- Shuts the last neck of an air-bellows chain at a fingertip of a therapy glove.
- Datum: the plane of the wire eye that grips the neck; z toward the fingertip.
- Neck: soft, wall 0.36 mm, bore 8.3 mm, narrowing to 7.3 mm for its last 0.9 mm; it ends at z = 1.3.
- Eye: 1.2 mm wire, 8.9 mm inside, closed over 254° of the neck once everything is in place.
- Air from −60 to +145 kPa, reversing every few seconds. Pressure drives the part toward the fingertip with up to 19 N; vacuum pulls it back with up to 10 N.
- It must seal without glue, although the eye does not close the full circle.
- 100,000 a year, five in each glove.

The load reverses at every stroke, so the plug needs a stop on each side of the eye. It is moulded in PP: two halves form barb and head, and one pin cores the inside.

Behind the eye is a 9.8 mm barb. It is wider than the 8.9 mm eye, so pressure cannot drive the plug out. Ahead of the eye is a solid 10.4 mm head, which vacuum cannot pull back through it. Its rim is rounded to 0.55 mm because it sits at the fingertip.

Between them an 8.6 mm spigot stretches the neck's 7.3 mm mouth by 1.3 mm. That stretch seals all round, also where the eye is open. A 7 mm nose starts the neck during assembly, and the head's inner face at z = 1.5 shows when it is home. The blind bore leaves a wall of about 1.7 mm in the spigot and 1.3 mm in the head, so no thick lump sinks.

CAD program (CadQuery, mm):

```python
"""End plug. Shuts a chain's last neck. The tip clip's eye crimps the neck on its spigot, and cannot pass its head when vacuum pulls the finger open."""

import cadquery as cq

NECK_END = 11.8
BEAD_D, BEAD_R, BEAD_END, BEAD_CROWN = 10.4, 0.55, 13.3, 0.1        # the end plug's head, ahead of the fingertip's eye
EYE = 10.5                       # from the middle of a bellows to each clip eye
LINK_D, LINK_BORE, LINK_MOUTH = 7, 4.8, 5.4
FLANGE_Z = NECK_END - EYE + 0.2
SPIGOT_D = 8.6
BARB_Z = -1.4
SPIGOT_END = -3.2
END_BARB_D = 9.8                 # the end plug's barb is wider than the eye, so that the pressure cannot drive it out


def turned(profile):
    """A solid of revolution about z from (radius, z) corners."""
    return cq.Workplane("XZ").polyline(profile).close().revolve(360, (0, 0, 0), (0, 1, 0))


def neck_seat(barb_d):
    """(radius, z) from the plug's bore over its barb and spigot; the eye is at z = 0.
    The neck is pushed over the barb up to the head, and the eye crimps it on the spigot."""
    spigot, stop = SPIGOT_D / 2, FLANGE_Z
    return [(LINK_BORE / 2 + 0.15, stop), (LINK_MOUTH / 2, SPIGOT_END), (LINK_D / 2, SPIGOT_END), (barb_d / 2, BARB_Z), (spigot, BARB_Z + 0.2),
            (spigot, stop)]


end = BEAD_END - EYE
result = (
    turned([(0, FLANGE_Z), *neck_seat(END_BARB_D), (BEAD_D / 2, FLANGE_Z), (BEAD_D / 2, end - BEAD_CROWN), (0, end)])
    .edges("%CIRCLE")
    .edges(cq.selectors.RadiusNthSelector(-1))
    .fillet(BEAD_R)
)
```
